- Keeps a 9 mm wide toothed belt from walking off the open end of a small aluminium pulley in a robot's wrist drive.
- The pulley is 37.1 mm over its teeth. Beyond them it ends in a spigot, 28.07 mm across and 1.5 mm long, with an 8 mm bore.
- The belt's back stands 1.6 mm above the teeth. The belt is slipped on over this piece with the shafts brought 8 mm closer, so height costs slack.
- It must stay put without screws, at up to about 5,000 rpm, and is never removed.
- Datum: the end of the teeth. Room: 60 mm across, and 3 mm outward.
- Dry, under a cover. 1,200 a year.

A plain ring, pressed on. Its 28 mm bore is 0.07 mm under the spigot. Between two aluminium parts that gives about 46 MPa of pressure and 120 MPa of hoop stress in the ring, under half of what 6061-T6 yields at, so it holds without glue or staking.

Outside it is 42.1 mm. That stands 2.5 mm above the teeth and 0.9 mm above the belt's back, enough to guide the edge while the belt still passes over it with the slack available.

The thickness is 1.5 mm, flush with the spigot's end. A wandering belt runs against the flat face. The outer edge has a 0.5 mm chamfer on the belt's side, which starts 2 mm above the teeth, 0.4 mm clear of the belt's back; it spares the belt's teeth when a belt is slipped on or off. The bore has a 0.3 mm lead for pressing. It is turned, bored and parted off bar in one chucking, which suits 1,200 small rings, then tumbled.

The part in FreeCAD (millimetres):

```python
"""Wrist pulley rim."""

import math
import FreeCAD as App
import Part
from FreeCAD import Vector

BELT_PITCH = 5
BELT_LINE = 0.57
WRIST_TEETH = 24
PULLEY_RIM = 1.5
PULLEY_LIP = 2.5
WRIST_PULLEY = dict(teeth=WRIST_TEETH, spigot=28)


def tip_of(pulley):
    return pulley["teeth"] * BELT_PITCH / math.pi - 2 * BELT_LINE


def rim_section(pulley):
    """Chamfered on the side of the belt."""
    bore_r, r = pulley["spigot"] / 2, tip_of(pulley) / 2 + PULLEY_LIP
    return [(bore_r + 0.3, 0), (r - 0.5, 0), (r, 0.5), (r, PULLEY_RIM), (bore_r, PULLEY_RIM), (bore_r, 0.3)]


points = [Vector(x, 0, z) for x, z in rim_section(WRIST_PULLEY)]
section = Part.Face(Part.makePolygon(points + points[:1]))

result = section.revolve(Vector(0, 0, 0), Vector(0, 0, 1), 360)
Part.show(result)
```
